Top piece of the small arm's turntable: it clamps the bearing's inner ring and carries the shoulder's bracket. Everything is measured from the turning axis.

Below lies the inner ring, 60 mm bore and 71.8 mm outside, and within it a hub that ends 0.2 mm lower and holds the ring from beneath with a 65 mm flange. The hub has M3 threads at 26 mm radius, at 90°, 180° and 270°, and two more at x 20, y ±11.5, whose screws come down through the shoulder bracket. Four M2 screw heads stand 1.6 mm above the hub, within 9 mm of the axis. The bracket lies flat on top, as far as x 32, and covers them.

Around the part, at its own level, is a fixed ring with a 74 mm bore. Four leads with 10 × 5 mm plugs rise at x 20, y 0. Tilt up to 2.5 N m. 50 a year.

The disc may press on the inner ring only, and must turn inside the fixed 74 mm bore. At 71 mm across it covers almost the whole ring, stays off the outer one and leaves 1.5 mm of air all round.

Because the hub ends 0.2 mm low, the screws pull the disc down on the ring and not on the hub. That is what clamps the bearing.

The M2 heads rise 1.4 mm into the disc. I cut a 20 mm hole over them and make the plate 2 mm thick, so the bracket above lies flat with 0.6 mm to spare.

Leads and plugs pass a 14 mm hole at x 20; a plug's diagonal is 11.2 mm. Between that hole and the middle one there remain 3 mm of metal. Five 3.4 mm holes take the M3 screws.

It is laser-cut from 5052 sheet and anodised. The bracket hangs on its two screws at x 20 and tips over its edge at x 32. Over those 12 mm, 2.5 N m of tilt is about 208 N, or 104 N a screw, which is little for an M3.

The part in CadQuery (millimetres):

```python
"""Turntable disc."""

import math
import cadquery as cq

SIDES = (1, -1)
CLEAR = {3: 3.4}  # clearance hole for each thread
BRACKET_T = 2
DISC_D = 71
DISC_SCREW_R = 26
HORN_D = 20
BUS_X = 20
BUS_HOLE = 14
SEAT_SCREWS = [(BUS_X, s * 11.5) for s in SIDES]


def polar(r, degrees):
    return r * math.cos(math.radians(degrees)), r * math.sin(math.radians(degrees))


def ring_of(r, count, start=0):
    return [polar(r, start + 360 * k / count) for k in range(count)]


DISC_SCREWS = ring_of(DISC_SCREW_R, 4)[1:]

disc = (
    cq.Workplane("XY")
    .circle(DISC_D / 2)
    .extrude(BRACKET_T)
    .faces(">Z")
    .workplane(origin=(0, 0, BRACKET_T))
    .pushPoints(DISC_SCREWS + SEAT_SCREWS)
    .hole(CLEAR[3])
    .faces(">Z")
    .workplane(origin=(0, 0, BRACKET_T))
    .hole(HORN_D)  # clears the heads of the M2 screws
    .faces(">Z")
    .workplane(origin=(0, 0, BRACKET_T))
    .pushPoints([(BUS_X, 0)])
    .hole(BUS_HOLE)
)

result = disc
```
